Design the piece that joins a welding robot's forearm to the reducer that rolls it. Heights are from the reducer's mounting face on the elbow, 122 mm across: its fixed flange is 110 mm wide and 8 high with M4 screw heads on top, its case 86 mm wide up to 17, and its output 74 mm wide with its face at 21, eight M5 threads on a 56 mm circle and, midway between two of them, a 4 mm dowel at 28 mm radius. The forearm's 122 mm flange sits at 31, with a 76 mm bore 5 deep, twelve M5 screws on a 110 mm circle and, midway between two of them, a slot for a 4 mm dowel at 55 mm radius, which at zero lies in line with the key slot in the elbow's rim. A 19 mm cable tube with a 28 × 10 mm collar is pressed in on the axis. Expect 225 N m of bending and 56 N m of torque at peak, spatter outside, and zeroing by a 6 mm key in the elbow's rim; 300 a year.

Both interfaces are round and concentric, so the hub is turned from 6061-T6 bar. The reducer's seat and the outer rim come from one chucking, the forearm's pilot from the second.

A 14 mm web lies on the output, which enters it by 3 mm. At 225 N m the most loaded of the eight screws gets 4 × 225 ÷ (8 × 0.056) = 2.0 kN, modest for an M5. Their heads sit on top of the 76 mm spigot, inside the forearm.

The rim reaches down over the reducer's flange and stops 1 mm above the elbow, which keeps most spatter off. Inside it is stepped to clear the M4 heads and the case by 1 mm or more.

Twelve threads, 12.5 mm deep, take the forearm. A pressed dowel clocks it, and a 6 mm slot in the rim takes the zeroing key.

The model, in OpenSCAD:

```openscad
// J4 hub.

$fn = 96;
eps = 0.01;

PLAY = 0.03;
LEAD_IN = 0.6;  // chamfer at the mouth of a seat
POINT = 0.5 / tan(59);  // length of a drill's point, over its diameter
M5_PITCH = 0.8;
M5_CLEAR = 5.5;
// a dowel: pressed into one piece, it stands proud into the next
PIN_D = 4;
PIN_LENGTH = 10;
PIN_PROUD = 4;
PIN_FIT = 0.02;  // a dowel's seat is reamed so much under its size, and the hole that slips over it so much over
// an axis is at its zero when a key of this width enters the slots of both its links
ZERO_KEY = 6;
ZERO_DEEP = 4;

// strain wave reducer, hollow, size 25
WAVE_OD = 110;
WAVE_FT = 8;
WAVE_SCREW = 4;
WAVE_PILOT = 86;
WAVE_RISE = 21;
WAVE_OUT = 74;
WAVE_OUT_PCD = 56;
WAVE_OUT_COUNT = 8;
OUT_PILOT = 3;  // how far an output enters its link
OUT_PIN = [28, 22.5];  // radius and angle of the dowel that clocks the link

NOSE_R = 61;
HUB_L = 31;
HUB_SPIGOT = [76, 4];
HUB_STEP = WAVE_FT + WAVE_SCREW + 1;  // clears the heads of the reducer's screws
ROOT_FLANGE = 2 * NOSE_R;
ROOT_PCD = 110;
ROOT_COUNT = 12;
ROOT_PIN_R = 55;
LINER_D = 19;
LINER_COLLAR = 28;

// corners (r, z, chamfer)
J4_HUB = [
    [WAVE_OD / 2 + 1, 1, 0.5],
    [ROOT_FLANGE / 2, 1, 1],
    [ROOT_FLANGE / 2, HUB_L, 0.8],
    [(HUB_SPIGOT[0] - PLAY) / 2, HUB_L, 0],
    [(HUB_SPIGOT[0] - PLAY) / 2, HUB_L + HUB_SPIGOT[1], LEAD_IN],
    [LINER_COLLAR / 2, HUB_L + HUB_SPIGOT[1], LEAD_IN],
    [LINER_COLLAR / 2, HUB_L - 6, 0],
    [LINER_D / 2 + 1, HUB_L - 6, 0],
    [LINER_D / 2 + 1, WAVE_RISE, 0],
    [WAVE_OUT / 2, WAVE_RISE, 0],
    [WAVE_OUT / 2, WAVE_RISE - OUT_PILOT, LEAD_IN],
    [WAVE_PILOT / 2 + 1.5, WAVE_RISE - OUT_PILOT, 0],
    [WAVE_PILOT / 2 + 1.5, HUB_STEP, 0],
    [WAVE_OD / 2 + 1, HUB_STEP, 0]
];

function corner(p) = [p[0], p[1]];
function toward(a, b) = (b - a) / norm(b - a);

function chamfered(profile) = let (n = len(profile)) [
    for (k = [0 : n - 1])
        let (here = corner(profile[k]),
             back = corner(profile[(k + n - 1) % n]),
             on = corner(profile[(k + 1) % n]),
             c = profile[k][2])
        each (c > 0 ? [here + c * toward(here, back), here + c * toward(here, on)] : [here])
];

module ring(pcd, count, start = 0) {
    for (k = [0 : count - 1])
        rotate([0, 0, start + 360 * k / count])
            translate([pcd / 2, 0, 0])
                children();
}

// Drilled down from z = 0, with a pointed end.
module drill(d, depth) {
    rotate_extrude()
        polygon([[0, eps], [d / 2, eps], [d / 2, -depth], [0, -depth - POINT * d]]);
}

// Metric threads, drilled three pitches deeper than they are tapped.
module tap(d, pitch, depth) {
    translate([0, 0, -depth])
        cylinder(d = d, h = depth + eps);
    drill(d - pitch, depth + 3 * pitch);
}

// A slot from a round end out through the edge.
module zero_slot(from, to) {
    hull()
        for (x = [from, to])
            translate([x, 0, -eps])
                cylinder(d = ZERO_KEY, h = ZERO_DEEP + eps);
}

difference() {
    rotate_extrude($fn = 240)
        polygon(chamfered(J4_HUB));

    translate([0, 0, HUB_L])
        ring(ROOT_PCD, ROOT_COUNT, 15)
            tap(5, M5_PITCH, 12.5);

    translate([0, 0, HUB_L + HUB_SPIGOT[1]])
        ring(WAVE_OUT_PCD, WAVE_OUT_COUNT)
            drill(M5_CLEAR, 16);

    // The reamed hole into which a dowel is pressed.
    translate([ROOT_PIN_R, 0, HUB_L])
        drill(PIN_D - PIN_FIT, PIN_LENGTH - PIN_PROUD);

    // The reamed hole that slips over it.
    rotate([0, 0, OUT_PIN[1]])
        translate([OUT_PIN[0], 0, WAVE_RISE])
            rotate([180, 0, 0])
                drill(PIN_D + PIN_FIT, PIN_PROUD + 0.5);

    translate([0, 0, 1])
        zero_slot(NOSE_R - 1, NOSE_R + 5);
}
```
